Design the horizontal plate that ties together the foot of a driverless pallet truck. Datum: steering axis, x to the right, y to the rear.

- Top face 145.5 above the floor; the castors' top plates at 128, with shims to suit.
- The surrounding skirt's inner face: x ±397.1 back to y 204; front at y -174.1 with R92 corners, stepping out between x ±190 and ±150 to y -192.1.
- The drive unit turns about the datum and sweeps a radius of 130.
- Lift cranks and their shaft move behind y -5, out to x ±286, through the plate's level and out at the rear.
- Two castors, centred at x ±303, y -70, each with four M8 screws from below, 60 x 80 apart; up to 2.9 kN upward each.
- A camera hangs below on two M4 screws at x ±22.5, y -150.
- Leads rise at (168, -112) in a grommet for a 20 hole.
- Dry indoor use; 300 a year.

The plate must join the skirt all round its front and sides, yet leave its middle to moving parts. I cut it by laser from 9.53 mm S235, which welds readily and gives the castors' M8 threads more than one diameter of depth without nuts. These threads are tapped from below once the frame is welded.

A round well of 136 radius clears the drive unit by 6 mm. It runs into a bay 650 wide that is open to the rear, so the cranks can pass through. What remains is a web 56 deep at the nose and a rail 72 wide on each side. The bay starts at y -8, which leaves 18 mm of plate behind the rear castor threads.

The camera's two holes are 4.5 clearance holes, and the lead hole is 20. The plate is too long to tumble, so its cut edges get a brushed 0.3 mm break.

The part in FreeCAD (millimetres):

```python
"""Skirt top."""

import math

import FreeCAD as App
import Part
from FreeCAD import Vector

T8 = 7.94
T10 = 9.53
SIDES = (1, -1)  # right, left
PASS = {3: 3.4, 4: 4.5, 5: 5.5, 6: 6.6, 8: 9, 10: 11}  # clearance holes
EDGE_BREAK = 0.3  # brushed on the cut edges of pieces too long to tumble
REAR = 204
CASTOR_X = 303
CASTOR_Y = -70
CASTOR_H = 128
CASTOR_HOLES = (60, 80)
SKIRT_HALF, SKIRT_FRONT, SKIRT_STEP, SKIRT_CORNER, SKIRT_BEND = 405, -200, 18, 100, 10
SKIRT_NOSE, SKIRT_JOG = 152, 40
SKIRT_TOP = CASTOR_H + T8 + T10
SKIRT_WAY = (168, -112)
SKIRT_WAY_D = 20
CAMERA_DEEP = 22
CAMERA_Y = -161
CAMERA_SCREWS = 45
WELL_R, BAY_HALF, BAY_Y = 136, 325, -8  # room for the drive unit and the linkage


def polar(radius, angle, centre=(0, 0)):
    return (centre[0] + radius * math.cos(math.radians(angle)), centre[1] + radius * math.sin(math.radians(angle)))


def grid_of(across, along, centre=(0, 0)):
    return [(centre[0] + i * across / 2, centre[1] + j * along / 2) for i in SIDES for j in SIDES]


def mirrored(half):
    """A symmetric outline from one half."""
    return [*half, *[(-p[0], *p[1:]) for p in reversed(half)]]


def outline(points, z=0):
    """A polygon; a third number rounds that corner."""
    corners = [Vector(p[0], p[1], z) for p in points]
    edges = []
    first = last = None
    for i, p in enumerate(points):
        corner = start = end = corners[i]
        arc = None
        if len(p) > 2:
            back = (corners[i - 1] - corner).normalize()
            ahead = (corners[(i + 1) % len(corners)] - corner).normalize()
            half = back.getAngle(ahead) / 2
            reach = p[2] / math.tan(half)
            start = corner + back * reach
            middle = corner + (back + ahead).normalize() * (p[2] / math.sin(half) - p[2])
            end = corner + ahead * reach
            arc = Part.Arc(start, middle, end).toShape()
        if last is None:
            first = start
        else:
            edges.append(Part.LineSegment(last, start).toShape())
        if arc:
            edges.append(arc)
        last = end
    edges.append(Part.LineSegment(last, first).toShape())
    return Part.Face(Part.Wire(edges))


def inset(path, by):
    """The path moved to its right hand, with its corner radii."""
    ways = [math.atan2(b[1] - a[1], b[0] - a[0]) for a, b in zip(path, path[1:])]
    moved = []
    for p, before, after in zip(path, ways[:1] + ways, ways + ways[-1:]):
        turn = (after - before + math.pi) % (2 * math.pi) - math.pi
        corner = polar(by / math.cos(turn / 2), math.degrees(before + turn / 2) - 90, p)
        moved.append((*corner, p[2] + (by if turn > 0 else -by)) if len(p) > 2 else corner)
    return moved


def holes(spots, diameter):
    """Cylinders to cut right through the sheet."""
    return [Part.makeCylinder(diameter / 2, T10 + 2, Vector(x, y, SKIRT_TOP - T10 - 1)) for x, y in spots]


def cut_edges(sheet, thickness):
    """The rims of a sheet piece's outline and cut-outs, on both of its sides."""
    return [e for e in sheet.Edges if len(e.Vertexes) == 2 and abs(e.Length - thickness) > 0.01]


SKIRT = mirrored([(SKIRT_HALF, REAR), (SKIRT_HALF, SKIRT_FRONT + SKIRT_STEP, SKIRT_CORNER),
                  (SKIRT_NOSE + SKIRT_JOG, SKIRT_FRONT + SKIRT_STEP, SKIRT_BEND), (SKIRT_NOSE, SKIRT_FRONT, SKIRT_BEND + T8)])
CASTOR_SCREWS = [p for s in SIDES for p in grid_of(*CASTOR_HOLES, (s * CASTOR_X, CASTOR_Y))]
CAMERA_SPOTS = [(s * CAMERA_SCREWS / 2, CAMERA_Y + CAMERA_DEEP / 2) for s in SIDES]
deburred = True

top = outline(inset(SKIRT, T8), SKIRT_TOP).extrude(Vector(0, 0, -T10))
bay = outline(mirrored([(BAY_HALF, REAR + 10), (BAY_HALF, BAY_Y, 10)]), SKIRT_TOP + 1).extrude(Vector(0, 0, -T10 - 2))
top = top.cut(bay)
for hole in [
    *holes([(0, 0)], 2 * WELL_R),
    *holes(CASTOR_SCREWS, 8),
    *holes(CAMERA_SPOTS, PASS[4]),
    *holes([SKIRT_WAY], SKIRT_WAY_D),  # cable way
]:
    top = top.cut(hole)
top = top.removeSplitter()
if deburred:
    top = top.makeChamfer(EDGE_BREAK, cut_edges(top, T10))

result = top
Part.show(result)
```
